A running robot's battery is drawn out of its back by hand and changed at the roadside. This is the pack's box; a separate lid, welded on ultrasonically, closes its rear end.

Measured from the centre of the open end, depth going forward, in mm:

- the cell block, 1.95 kg, is 134 wide and 98 high, wrapped in 3 to 4 of foam; its front rim must land 79.8 deep;
- the lid's rib fits round the open end with an opening of 145.2 × 109.2;
- the robot's bay has a window of 146 × 110, and a wall 91.8 deep;
- two rails with 45° bevels carry the box along its lower corners;
- a blade plug, 36 × 14, bonded in from inside, looks out of the front, centred 8 below the middle;
- a flat spring latch, 36 wide, will lie on top.

The box must meet UL 94 V-0, and survive handling and knocks. 500 a year.

A deep box with one open end comes off a plain core, so it is moulded in PC-ABS of a V-0 grade, with 2 mm walls.

At the open end it is 144 × 108, which leaves the lid's rib 0.6 mm all round. Inside, 3 mm remain on each side of the cell block for squeezed foam. Draft eats into that room: at 0.6° the box loses 81.8 × tan 0.6° = 0.9 mm a side by its front. At 1.5° it would lose 2.1, and the foam there would have almost nothing left. So I accept the small angle.

The box is 81.8 mm deep, and the inner face of its front wall lies at 79.8, where the cell block's rim stands.

The long corners have a 10 mm radius, on which the bevelled rails bear and centre the pack. The front edge is rounded by 3 mm to find the bay. The top stays flat for the latch. Two openings in the front are formed along the mould's own direction: the plug's, 0.2 mm larger than the plug on each side, and a vent.

A flat rim would weld unreliably to the lid, and that weld holds the cells in. So the rim has a pointed ridge 0.5 mm high and 1 mm wide all along its middle, which melts away in the weld. Until then it stands out beyond the 81.8 mm.

Without a vent the closed box would have no way out for gas, and a failing cell could burst it in someone's hands. So the front has a 16 mm hole, centred 32 mm below the middle, under a vent membrane 22 mm across that is stuck on from outside and gives way. The hole lies 8.8 mm below the plug's opening. In the robot, 10 mm remain between the front and the bay's wall for the gas to leave.

CAD program (CadQuery, mm):

```python
"""Battery case. x runs across, y forward and z up; the centre of the open end lies at (0, -77.8, 281)."""

import math
import cadquery as cq

WALL = 2.2
CASE, CASE_R, CASE_DRAFT = (72, 227, 335, 4), 10, 0.6  # battery case: half width, bottom, top, front; its corners and its draft
PANEL = (85, 183, 341, -80)


def drafted(half, z0, z1, r, y0, y1, draft):
    """A rounded box along y, of these sizes at y0, that widens by the draft angle toward y1."""
    g = (y1 - y0) * math.tan(math.radians(draft))
    start, end = [
        cq.Sketch().rect(z1 - z0 + 2 * e, 2 * (half + e)).vertices().fillet(r + e)
        for e in (0, g)
    ]
    return (
        cq.Workplane("ZX", origin=(0, y0, (z0 + z1) / 2))
        .placeSketch(start, end.moved(cq.Location((0, 0, y1 - y0))))
        .loft(ruled=True)
    )


BATTERY_Z = 273
CONNECTOR = (36, 14, 54)
WELD_RIDGE = (0.5, 0.1, 42)  # on the case's rim: height, width of its tip, lean of its flanks in degrees
GAS_VENT = (16, 249)  # in the case's front, under a stuck-on membrane that gives way: diameter, height of its middle


def weld_ridge(rim):
    """Along the middle of the case's rim, 1 wide at its foot; it melts first when the lid is welded on."""
    (half, bottom, top, _), (high, tip, lean) = CASE, WELD_RIDGE

    def flank(inset, draft):
        return drafted(half - inset, bottom + inset, top - inset, CASE_R - inset, rim - high, rim + 0.1, draft)

    return flank(1 - tip / 2, lean).cut(flank(1 + tip / 2, -lean))


(half, bottom, top, front), rim = CASE, PANEL[3] + WALL

outside = (
    drafted(half, bottom, top, CASE_R, rim, front, -CASE_DRAFT)
    .faces(">Y").edges().fillet(3)
    .union(weld_ridge(rim))
)
room = (
    drafted(half - 2, bottom + 2, top - 2, CASE_R - 2, rim - 1, front - 2, -CASE_DRAFT)
    .faces(">Y").edges().fillet(1)
)
vent = (
    cq.Workplane("ZX", origin=(0, front - 3, GAS_VENT[1]))
    .circle(GAS_VENT[0] / 2)
    .extrude(4, taper=-1)
)
connector = drafted(
    CONNECTOR[0] / 2 + 0.2,
    BATTERY_Z - CONNECTOR[1] / 2 - 0.2,
    BATTERY_Z + CONNECTOR[1] / 2 + 0.2,
    0.5,
    front - 3,
    front + 1,
    1,
)

result = outside.cut(vent).cut(connector).cut(room)
```
